An actuator lifts a table by pushing on this piece, which spans the upper edges of two parallel scissor arms. The arms are 20 mm thick, with outer faces 210 mm apart. Two 5 mm plates, with inner faces 13 mm either side of the middle, carry the actuator's pin, whose axis is 69 mm from the bridge's centreline towards the arms' hinge and 38 mm above the arms' upper edges. The pin pushes with 7.6 kN, away from the hinge and 21 degrees upwards from the arms. A 3 mm plate is welded over each end of the bridge, flush with the arms' outer faces. There is 50 mm of room above the arms. Make 2,000 a year.

The pin stands off the bridge, so the thrust twists it as well as bending it. The push passes 47 mm from the bridge's centre, which makes 354 Nm of twist, half to each arm. A closed tube suits that.

I choose 30 x 50 x 2.5 mm in S355, laid with its 50 mm depth along the arms, where most of the force acts. Between a plate and the arm's inner face the lever is 69.5 mm. Bending comes to about 80 MPa at the corner, and the twist adds 27 MPa of shear. That leaves room for the higher local stress beside the welds.

The length is 210 less the two end plates, 204 mm, sawn square. Those plates seal the tube, so a 3 mm hole in the middle of the underside lets hot gas out during welding.

The part in OpenSCAD (millimetres):

```openscad
// Bridge, drawn on its side about its centre: x runs from arm to arm, z along the arms, and the underside faces -y.

$fn = 96;

OUTER_ARM = [20, 50, 1.5];
BRIDGE = [30, 50, 2.5];
CORNER = 1.5;  // outside corner radius of a tube, in walls
THICK = 3;
VENT_D = 3;
OUTER_Y = 140;
FINGER_GAP = 25;  // gap between the passing arms
OUTER_IN = OUTER_Y - OUTER_ARM[0] / 2;
INNER_FACE = OUTER_IN - FINGER_GAP;
BRIDGE_END = INNER_FACE - THICK;  // its caps lie flush with the arms

w = BRIDGE[0];
h = BRIDGE[1];
wall = BRIDGE[2];

eps = 0.01;

// bar along x, centred, with its long edges rounded
module bar(y, z, r, length) {
    rotate([90, 0, 90])
        linear_extrude(height = length, center = true)
            offset(r = r)
                square([y - 2 * r, z - 2 * r], center = true);
}

module bore() {
    bar(w - 2 * wall, h - 2 * wall, (CORNER - 1) * wall, 2 * (BRIDGE_END + eps));
}

// vents the capped tube in welding
module vent() {
    translate([0, -w / 2 - eps, 0])
        rotate([-90, 0, 0])
            cylinder(d = VENT_D, h = 2 * wall + eps);
}

difference() {
    bar(w, h, CORNER * wall, 2 * BRIDGE_END);
    bore();
    vent();
}
```
